- Front and both sides of a dark chamber in which a reader measures faint light.
- Datum: cabinet middle (x), front (y), bench (z), mm.
- Floor at z 16, ceiling at z 122. Each carries foam tape, 5 wide and 2 thick, to be squeezed to 1.4.
- Four posts, 12 square with 2.5 corner radii, at x ±210, y 22 and 384. M3 threads: front posts, front faces, z 38 and 100; rear posts, outer faces, z 46 and 92.
- A flat rear wall closes the chamber at y 390.
- A port frame, 198×52 at x -103, z 88, is fixed against the front. Its window is 187×33, centred at z 91.5; its M3 threads are at x -173, -103, -33, z 68.5. A tray pushes its flap with about 10 N.
- The housing's inner faces are at x ±220.5 and y 4.5.
- Yearly need: 400.

Every joint in a dark chamber can leak light, so front and sides are one sheet bent to a U. Three flat sheets would add two upright seams at the front corners. Here the only upright edges left to close are the two at the rear.

The sheet is 2 mm aluminium, laser cut and bent twice. The inner bend radius is 2 mm, smaller than the posts' 2.5 mm corners, so the sheet lies flat on both faces of each front post. It is 436 mm wide outside, 2.5 mm clear of the housing at each side.

Its height is the chamber's 106 mm less two tapes of 1.4 mm: 103.2 mm. The foam is then squeezed by 30% above and below.

The port opening is 189 x 35 mm, 1 mm larger than the frame's window all round, so the sheet's edge can't narrow the tray's way. The frame still covers it by 4.5 mm at each side. Screw holes are 3.4 mm for M3. The four for the front posts lie too near the bends to be laser cut: from hole edge to bend there are 2.3 mm, and a hole needs about 4 mm, twice the sheet's thickness, to stay round. They are left out of the blank and drilled in a jig after bending, before the sheet is anodised: 1600 holes a year. The model is of the finished wall, with all its holes. Its program cuts these four last, and the blank is unfolded from the wall as it stands before that step. Black anodising takes up stray light inside.

CAD program (FreeCAD, mm):

```python
"""Chamber wall."""

import FreeCAD as App
import Part
from FreeCAD import Vector

BACK = Vector(0, 1, 0)
CLEAR = {2: 2.4, 3: 3.4, 4: 4.5, 5: 5.5}
PORT_X = -103
FOOT_H = 10
PLATE_T = 6
SHEET_T = 2
BASE_Z, DECK_Z = FOOT_H + PLATE_T, 128
CEILING_Z = DECK_Z - PLATE_T
SQUEEZED_T = 1.4
WALL_SPAN = (BASE_Z + SQUEEZED_T, CEILING_Z - SQUEEZED_T)  # the chamber's walls stand between two runs of foam tape
POST = 12
POST_X = 210
POST_Y = (22, 384, 500)
WALL_Z, SIDE_Z = (38, 100), (46, 92)
WALL_HOLES = [(x, z) for x in (-POST_X, POST_X) for z in WALL_Z]
FRONT_Y, REAR_Y, SIDE_X = POST_Y[0] - POST / 2, POST_Y[1] + POST / 2, POST_X + POST / 2
WINDOW_W = 187
WINDOW_Z = (75, 108)
PORT_SCREWS = [(PORT_X + x, 68.5) for x in (-70, 0, 70)]


def on_y(points, y, up=BACK):
    return [(Vector(x, y, z), up) for x, z in points]


def block(x, y, z):
    """A box between two limits on each axis."""
    return Part.makeBox(x[1] - x[0], y[1] - y[0], z[1] - z[0], Vector(x[0], y[0], z[0]))


def bore(shape, d, depth, places):
    """Holes that run down from each place."""
    return shape.cut([Part.makeCylinder(d / 2, depth, point, -up) for point, up in places])


def round_front(shape, radius):
    """Round the two upright edges at the front of a block."""
    front = shape.BoundBox.YMin
    edges = [e for e in shape.Edges
             if abs(e.CenterOfMass.y - front) < 0.01 and e.BoundBox.ZLength > 1]
    return shape.makeFillet(radius, edges)


SIDE_SCREWS = [(Vector(s * (SIDE_X + SHEET_T), POST_Y[1], z), Vector(s, 0, 0)) for s in (-1, 1) for z in SIDE_Z]

# Sheet bent around the front corners, with an inner radius of one thickness
outside = block((-SIDE_X - SHEET_T, SIDE_X + SHEET_T), (FRONT_Y - SHEET_T, REAR_Y), WALL_SPAN)
inside = block((-SIDE_X, SIDE_X), (FRONT_Y, REAR_Y + 1), (WALL_SPAN[0] - 1, WALL_SPAN[1] + 1))
wall = round_front(outside, 2 * SHEET_T).cut(round_front(inside, SHEET_T))

wall = wall.cut(block((PORT_X - WINDOW_W / 2 - 1, PORT_X + WINDOW_W / 2 + 1), (0, FRONT_Y), (WINDOW_Z[0] - 1, WINDOW_Z[1] + 1)))
wall = bore(wall, CLEAR[3], SHEET_T, on_y(PORT_SCREWS, FRONT_Y) + SIDE_SCREWS)

# The blank is unfolded from the wall as it stands here. The front posts' holes lie too near the bends, and are drilled after bending
wall = bore(wall, CLEAR[3], SHEET_T, on_y(WALL_HOLES, FRONT_Y))

result = wall.removeSplitter()
Part.show(result)
```
